Both hose pipes of a heater core join this tank, which a 1.5 mm partition divides at mid-length. Heights count from the header's fin-side face. The header is a tray, 32.6 x 158.6 mm inside with 5.3 mm corners, its floor at 1.2 mm and its rim's top at 6 mm; tube ends stand at 3.7 mm. The 17 mm pipes enter square to the crown, 18 mm below and 59.5 mm above the middle, and their shoulders seat at 14 mm. The partition has a 10 mm wide tenon that must show outside. Pushing on a hose puts 6.4 N·m on the lower port and 2.9 N·m on the upper, and the test pressure is 2 bar. Pipes must keep their angle until furnace-brazed. Yearly quantity: 30,000.

The pipes, more than the pressure, decide this tank. At 2 bar a 2 mm crown sees only 0.2 x 28.5² / (2 x 2²) = 20 MPa, and the rest of its strength is for the ports.

It is drawn and restruck from 3003 brazing sheet, with the ports pierced small and flanged into collars of 17.1 mm bore. Each collar has a 1.5 mm wall, a 2 mm outside root radius and a 3 mm bell inside, over which the pipe can be flared. Collar and root take 24.1 mm, and the 4 mm shoulders leave a flat crown of 24.5 mm. Two notches in each rim key the pipe's angle.

A 10.1 x 1.6 mm slot takes the tenon. The weak spot is the lower collar's root, which may yield slightly if a hose is pushed on with the pipe unsteadied.

CAD program (CadQuery, mm):

```python
"""Ported tank."""

from math import radians, sqrt, tan
import cadquery as cq

TUBES, TUBE_PITCH, TUBE_H = 24, 6.5, 1.5
FIN_H = TUBE_PITCH - TUBE_H
STACK_H = TUBES * TUBE_PITCH + FIN_H
HEADER_T, HEADER_W = 1.2, 35
RETURN_T, PORTED_T = 1.5, 2  # soft after brazing, a flat crown needs 1.5 for the pressure and 2 for the pipes
GAP = 0.05  # a side, for the filler
HEADER_H, HEADER_CORNER, HEADER_R = 6, 6.5, 2.4
TANK_TOP, SHOULDER_R, END_SLOPE = 12, 4, 20
RIB_W, RIB_R, RIB_DEPTH, RIB_FLANK = 6.5, 3, 0.8, 45
STAKE_AT, STAKE_Z, STAKE_W, STAKE_DEPTH, STAKE_FLANK = 60, 5, 3, 0.5, 45
COLLAR_H, COLLAR_T, COLLAR_ROOT_R = 2, 1.5, 2
BELL_R = 3  # a collar's mouth inside the tank
KEY_W, KEY_H = 3, 0.6  # two notches in each collar's rim keep its pipe from turning
TANK_INSET = HEADER_T + GAP
TANK_W, TANK_L = HEADER_W - 2 * TANK_INSET, STACK_H - 2 * TANK_INSET
TANK_CORNER, FOOT_R = HEADER_CORNER - TANK_INSET, HEADER_R - HEADER_T
COLLAR_TOP = TANK_TOP + COLLAR_H
PARTITION_T = RETURN_T
TENON_W = 10
PIPE_D = 17
PORTS = INLET_PORT, OUTLET_PORT = -18, 59.5  # both pipes lie in the core's middle plane
PORT_D = PIPE_D + 2 * GAP


def dents(width):
    """The four staking dents, in two walls that are this far apart."""
    depth = STAKE_DEPTH + GAP
    flare = depth * tan(radians(STAKE_FLANK))
    return (
        cq.Workplane("YZ", origin=(width / 2 - STAKE_DEPTH, STAKE_AT, STAKE_Z + TANK_TOP / 2))
        .rect(STAKE_W, TANK_TOP)
        .workplane(offset=depth)
        .rect(STAKE_W + 2 * flare, TANK_TOP + 2 * flare)
        .loft(ruled=True)
        .mirror("XZ", union=True)
        .mirror("YZ", union=True)
    )


def rib_form(inset):
    """The middle of a tank, where tighter shoulders stand out as a rib whose hollow seats the partition."""
    return (
        cq.Workplane(origin=(0, 0, (HEADER_R + TANK_TOP) / 2))
        .box(
            TANK_W - 2 * inset,
            RIB_W - 2 * inset * tan(radians(RIB_FLANK / 2)),
            TANK_TOP - HEADER_R - 2 * inset,
        )
        .edges("|Y")
        .fillet(RIB_R - inset)
        .faces("<Y or >Y")
        .edges()
        .chamfer(RIB_DEPTH, RIB_DEPTH / tan(radians(RIB_FLANK)))
    )


def tank_section(inset, shorter=0):
    return (
        cq.Sketch()
        .rect(TANK_W - 2 * inset, TANK_L - 2 * (inset + shorter))
        .vertices()
        .fillet(TANK_CORNER - inset)
    )


def tank_form(inset, foot=HEADER_T):
    """The tank as a solid, inset from its outer skin: straight skirt, sloped ends, round shoulders."""
    knee, top = HEADER_H - inset * tan(radians(END_SLOPE / 2)), TANK_TOP - inset
    skirt = (
        cq.Workplane(origin=(0, 0, foot))
        .placeSketch(tank_section(inset))
        .extrude(knee - foot)
    )
    crown = (
        cq.Workplane()
        .placeSketch(
            tank_section(inset).moved(cq.Location(cq.Vector(0, 0, knee))),
            tank_section(inset, (top - knee) * tan(radians(END_SLOPE))).moved(
                cq.Location(cq.Vector(0, 0, top))
            ),
        )
        .loft(ruled=True)
    )
    return (
        crown.union(skirt)
        .faces(">Z")
        .edges()
        .fillet(SHOULDER_R - inset)
        .union(rib_form(inset))
        .cut(dents(TANK_W - 2 * inset))
    )


def tank(wall):
    # The coined foot leads the skirt into the rim, and stands on the header's floor
    return tank_form(0).faces("<Z").edges().fillet(FOOT_R).cut(tank_form(wall))


def collar_form(radius, base, root):
    """The outside or the bore of both port collars, as solids with a rounded root."""
    middle = root * (1 - sqrt(0.5))
    profile = (
        cq.Workplane("XZ")
        .moveTo(0, base)
        .lineTo(radius + root, base)
        .threePointArc((radius + middle, base + middle), (radius, base + root))
    )
    if COLLAR_TOP > base + root:  # the root may take up the whole height
        profile = profile.lineTo(radius, COLLAR_TOP)
    form = profile.lineTo(0, COLLAR_TOP).close().revolve(360, (0, 0, 0), (0, 1, 0))
    inlet, outlet = [form.translate((0, y, 0)) for y in PORTS]
    return inlet.union(outlet)


ported = (
    tank(PORTED_T)
    .union(collar_form(PORT_D / 2 + COLLAR_T, TANK_TOP, COLLAR_ROOT_R))
    .cut(collar_form(PORT_D / 2, TANK_TOP - PORTED_T, BELL_R))
    .cut(cq.Workplane(origin=(0, 0, COLLAR_TOP)).box(KEY_W, TANK_L, 2 * KEY_H))
    .cut(
        cq.Workplane(origin=(0, 0, TANK_TOP))
        .box(TENON_W + 2 * GAP, PARTITION_T + 2 * GAP, 2 * PORTED_T)
    )
)

result = ported
```
